Pupils use this connector to hold the sensor nose of a small robot together, pushing it in and pulling it out by hand many times. From a joint face taken as zero, it must pass through one beam and snap into a second on one side, and snap into a third on the other; each beam takes up 8 mm, its hole is 4.9 mm across, and both mouths of the hole are counterbored 6.2 mm wide and 0.8 mm deep, starting 0.1 mm inside the 8 mm step. The nose puts less than 1 N on it, use is indoors, and 500,000 are needed a year.

Repeated snapping calls for a springy, slippery plastic, so the pin is moulded in acetal. The shank is 4.8 mm across and 23.7 mm long. A 5.9 mm collar lies in the facing counterbores and sets the depth: two beams on one side, one on the other.

Both ends are bored 3.1 mm and slotted 1.3 mm wide, which leaves two arms that can bend. Their lips measure 5.2 mm across and catch on the floor of the far counterbore. A 30° ramp eases them in, and a 45° ramp lets them out again by hand.

Four ridges at each end measure 4.96 mm across and rub in the 4.9 mm hole. In the middle beam the shank is a closed tube that cannot yield, so the ridges there are only 4.9 mm across. Two slides form the bores and slots, with a 1 mm web between the bores.

The part in FreeCAD (millimetres):

```python
"""Long pin."""

import math
import FreeCAD as App
import Part
from FreeCAD import Vector

M = 8  # one module, the hole pitch
HOLE_D = 4.9
CBORE = 0.8
PIN_D, PIN_BORE = 4.8, 3.1
COLLAR_D = 5.9
LIP_D = 5.2
LIP_W = 3.2
LIP_LEAD, LIP_BACK = 30, 45  # of its ramps, going in and coming out
SLOT_W, SLOT_L = 1.3, 6.8
RIDGE_D, RIDGE_R, RIDGE_Z = 4.96, 0.6, (2.2, 6.2)  # friction ridges, which bend the pin's arms in its hole
DRAFT = 0.6


def oblong(w, h, z):
    x, y = w / 2, h / 2
    return Part.makePolygon([Vector(-x, -y, z), Vector(x, -y, z), Vector(x, y, z), Vector(-x, y, z), Vector(-x, -y, z)])


def around(count, radius, turn=0):
    angles = [math.radians(turn + 360 * k / count) for k in range(count)]
    return [(radius * math.cos(a), radius * math.sin(a)) for a in angles]


def turned(*corners, at=(0, 0)):
    """A solid round body about Z, its outline through corners (radius, height) from the bottom up."""
    parts = []
    for (r1, z1), (r2, z2) in zip(corners, corners[1:]):
        if z1 == z2:
            continue
        base = Vector(at[0], at[1], z1)
        if r1 == r2:
            parts.append(Part.makeCylinder(r1, z2 - z1, base))
        else:
            parts.append(Part.makeCone(r1, r2, z2 - z1, base))
    return parts[0].multiFuse(parts[1:]).removeSplitter()


def pin_bore(modules=1):
    depth = modules * M - 0.5
    narrowing = depth * math.tan(math.radians(DRAFT))
    return Part.makeCone(PIN_BORE / 2 - narrowing, PIN_BORE / 2, depth, Vector(0, 0, 0.5))


def pin_slot(modules=1):
    top = modules * M
    narrowing = 2 * SLOT_L * math.tan(math.radians(DRAFT))
    bottom = oblong(COLLAR_D - narrowing, SLOT_W - narrowing, top - SLOT_L)
    return Part.makeLoft([bottom, oblong(COLLAR_D, SLOT_W, top)], True, True)


def ridges(across, base):
    """Four friction ridges on one module of a shank, ramped at both ends."""
    start, end = (base + z for z in RIDGE_Z)
    return [
        turned((RIDGE_R - 0.15, start), (RIDGE_R, start + 0.6), (RIDGE_R, end - 0.6), (RIDGE_R - 0.15, end), at=spot)
        for spot in around(4, across / 2 - RIDGE_R, 45)
    ]


def pin_end(modules=1):
    """Half a collar and a hollow shank with two snap lips, ramped both ways, from a grid face along Z; the slot runs along X, in the last module."""
    last, r = (modules - 1) * M, PIN_D / 2
    tip, rise = last + M - 0.15, LIP_D / 2 - (r - 0.1)
    crest = tip - rise / math.tan(math.radians(LIP_LEAD))
    lips = turned((r - 0.1, crest - rise / math.tan(math.radians(LIP_BACK))), (LIP_D / 2, crest), (r - 0.1, tip))
    lips = lips.common(Part.makeBox(LIP_W, M, tip, Vector(-LIP_W / 2, -M / 2, 0)))
    shank = turned((COLLAR_D / 2, 0), (COLLAR_D / 2, CBORE), (r, CBORE), (r, tip - 0.4), (r - 0.1, tip - 0.1), (r - 0.1, tip))
    end = shank.fuse(lips).removeSplitter()
    bumps = ridges(RIDGE_D, last)
    if last:  # where the shank is a closed tube, they just fill the hole
        bumps += ridges(HOLE_D, 0)
    end = end.multiFuse(bumps).removeSplitter()
    return end.cut(pin_bore(modules)).cut(pin_slot(modules)).removeSplitter()


long_end = pin_end(2)
short_end = pin_end().rotated(Vector(0, 0, 0), Vector(1, 0, 0), 180)

result = long_end.fuse(short_end).removeSplitter()
Part.show(result)
```
